We need the plate between a feeder's plastic housing and its motor, 300,000 a year. Datum: motor axis, and the housing's rear face.

The motor is 36 mm round, with a 16 mm boss 1.5 mm high and M3 screws at 43.85 mm pitch on the 135° diagonal. Its pinion's teeth lie 4 to 9 mm in front of its face, and must cover a gear lying 2.4 to 6.4 mm in front of the datum face.

That gear turns at (−9.1, −5.25) on a 4 × 8 × 3 ball bearing, whose rear face is 2.4 mm in front of the datum face. Its inner ring, 5 mm outside, needs a fixed seat here, for up to 45 N radially.

The housing has ribbed pegs, 3.28 mm, 3.4 mm over the ribs, and 1.7 high, 34 mm apart on the same diagonal. The plate also closes the housing's recess, where a lever and an arm swing. Keep it light.

The motor's pinion settles the thickness: between 1.6 and 2.6 mm, its teeth cover the whole gear. I take 2 mm.

The bearing's pin is part of the plate, since a separate one would have only 2 mm to grip in. That makes the plate a die casting, in A380 aluminium for its mass, with 4 degrees of draft. A 5 mm collar meets the bearing's inner ring only, and a 3.99 mm pin, 2.8 mm long, carries it. At 45 N the collar's root, 3.9 mm from the load, sees little over 10 MPa.

The pin is cast with stock and milled. The 3.2 mm peg holes and 3.3 mm screw holes are machined in the same set-up, so the gear's place is true to both. The centre opening is 16.6 mm, to clear the boss. Two rounded ears reach the motor screws, and three kinked slots run round the disc. Tumbling takes off the burrs.

The model, in CadQuery:

```python
"""Motor plate. Z points to the motor, and the housing's rear face is at Z = 8.6.

stock: what the casting has on its pin; the small holes are not cast.
"""

import math
import cadquery as cq


def polar(radius, angle):
    return cq.Vector(radius * math.cos(math.radians(angle)), radius * math.sin(math.radians(angle)), 0)


MOTOR_PITCH, SCREW_HOLE = 43.85, 3.3
DIAGONAL = (135, -45)
SCREWS = [polar(MOTOR_PITCH / 2, a) for a in DIAGONAL]
PEGS = [polar(17, a) for a in DIAGONAL]
PEG_HOLE = 3.2
PLATE_R, OPENING = 18.2, 16.6
PLATE_T, CAST_DRAFT = 2, 4
EAR_R, EAR_FLANK = 3.5, 33
SLOT_R, SLOT_W, SLOT_KINK, SLOT_TAIL = 14.2, 2.5, 17, 3
SLOTS = [(135, -69), (135, 77), (-45, 86)]  # the ear that each starts at, and its angle from there
COLLAR_D, PIN_L = 5, 2.8
MODULE = 0.5
GEAR_TEETH = 30
PINION_TEETH = 12
REDUCTION = polar(MODULE * (GEAR_TEETH + PINION_TEETH) / 2, 210)
BEARING = (4, 8, 3)
HOUSING_H = 8.6
FLOOR = 6.4
GEAR_Z = FLOOR - 0.2
SHOULDER_D = BEARING[0] - 0.01
SLOPE = math.tan(math.radians(CAST_DRAFT))


def level(z):
    return cq.Workplane("XY", origin=(0, 0, z))


def plate_outline(z, inset):
    """The round plate with its two ears, blended by fillets of 2."""
    plate_r, ear_r, blend = PLATE_R - inset, EAR_R - inset, 2 + inset
    normal = 90 - EAR_FLANK  # direction that a flank faces, from its ear's axis
    reach = MOTOR_PITCH / 2 * math.cos(math.radians(normal)) + ear_r + blend
    turn = normal - math.degrees(math.acos(reach / (plate_r + blend)))
    middle = (normal + turn) / 2

    start = polar(plate_r, DIAGONAL[0] - turn)
    outline = level(z).moveTo(start.x, start.y)
    for ear in DIAGONAL:
        tip = polar(MOTOR_PITCH / 2, ear)
        before = polar(plate_r + blend, ear - turn)
        after = polar(plate_r + blend, ear + turn)
        flank_1 = tip + polar(ear_r, ear - normal)
        flank_2 = after - polar(blend, ear + normal)
        outline = (
            outline
            .threePointArc(before - polar(blend, ear - middle), before - polar(blend, ear - normal))
            .lineTo(flank_1.x, flank_1.y)
            .threePointArc(tip + polar(ear_r, ear), tip + polar(ear_r, ear + normal))
            .lineTo(flank_2.x, flank_2.y)
            .threePointArc(after - polar(blend, ear + middle), polar(plate_r, ear + turn))
            .threePointArc(polar(plate_r, ear + 90), polar(plate_r, ear + 180 - turn))
        )
    return outline.close().val()


def slot_outline(z, inset, ear, end):
    """An arc slot with a straight tail towards the ear; the corner between them has a fillet of 0.5."""
    side = math.copysign(1, end)
    end = abs(end)
    half, corner_r = SLOT_W / 2 + inset, 0.5 - inset
    outer, inner = SLOT_R + half, SLOT_R - half

    def at(radius, angle):
        return polar(radius, ear + side * angle)

    bend = at(SLOT_R, SLOT_KINK)
    tail = bend + at(SLOT_TAIL, 0)
    stop = at(SLOT_R, end)
    height = SLOT_R * math.sin(math.radians(SLOT_KINK)) + half + corner_r
    turn = math.degrees(math.asin(height / (outer + corner_r)))
    corner = at(outer + corner_r, turn)

    start = tail + at(half, 90)
    tail_1 = corner - at(corner_r, 90)
    tail_2 = tail - at(half, 90)
    return (
        level(z)
        .moveTo(start.x, start.y)
        .lineTo(tail_1.x, tail_1.y)
        .threePointArc(corner - at(corner_r, (90 + turn) / 2), at(outer, turn))
        .threePointArc(at(outer, (turn + end) / 2), at(outer, end))
        .threePointArc(stop + at(half, end + 90), at(inner, end))
        .threePointArc(at(inner, (SLOT_KINK + end) / 2), at(inner, SLOT_KINK))
        .threePointArc(bend - at(half, (SLOT_KINK + 90) / 2), bend - at(half, 90))
        .lineTo(tail_2.x, tail_2.y)
        .threePointArc(tail + at(half, 0), start)
        .close()
        .val()
    )


def loft_drafted(outline, *args):
    """Lofts an outline through the plate's thickness, with the casting's draft."""
    bottom = outline(HOUSING_H, 0, *args)
    top = outline(HOUSING_H + PLATE_T, PLATE_T * SLOPE, *args)
    return cq.Workplane(obj=cq.Solid.makeLoft([bottom, top], True))


stock = 0

opening = cq.Solid.makeCone(
    OPENING / 2, OPENING / 2 + PLATE_T * SLOPE, PLATE_T, pnt=cq.Vector(0, 0, HOUSING_H)
)
plate = loft_drafted(plate_outline).cut(cq.Workplane(obj=opening))
for ear, end in SLOTS:
    plate = plate.cut(loft_drafted(slot_outline, ear, end))
plate = plate.faces(">Z").edges().chamfer(0.1)

# Collar and pin for the reduction gear's bearing
collar = cq.Solid.makeCone(
    COLLAR_D / 2 - stock * SLOPE,
    COLLAR_D / 2 + (HOUSING_H - GEAR_Z) * SLOPE,
    HOUSING_H - GEAR_Z + stock,
    pnt=cq.Vector(REDUCTION.x, REDUCTION.y, GEAR_Z - stock),
)
pin = (
    level(GEAR_Z)
    .center(REDUCTION.x, REDUCTION.y)
    .circle(SHOULDER_D / 2 + stock)
    .extrude(-PIN_L, taper=CAST_DRAFT / 2 if stock else 0)
)
if not stock:
    pin = pin.faces("<Z").edges().chamfer(0.2)
plate = plate.union(cq.Workplane(obj=collar)).union(pin)

if not stock:
    for places, diameter in ((PEGS, PEG_HOLE), (SCREWS, SCREW_HOLE)):
        plate = plate.cut(level(HOUSING_H).pushPoints(places).circle(diameter / 2).extrude(PLATE_T))

result = plate
```
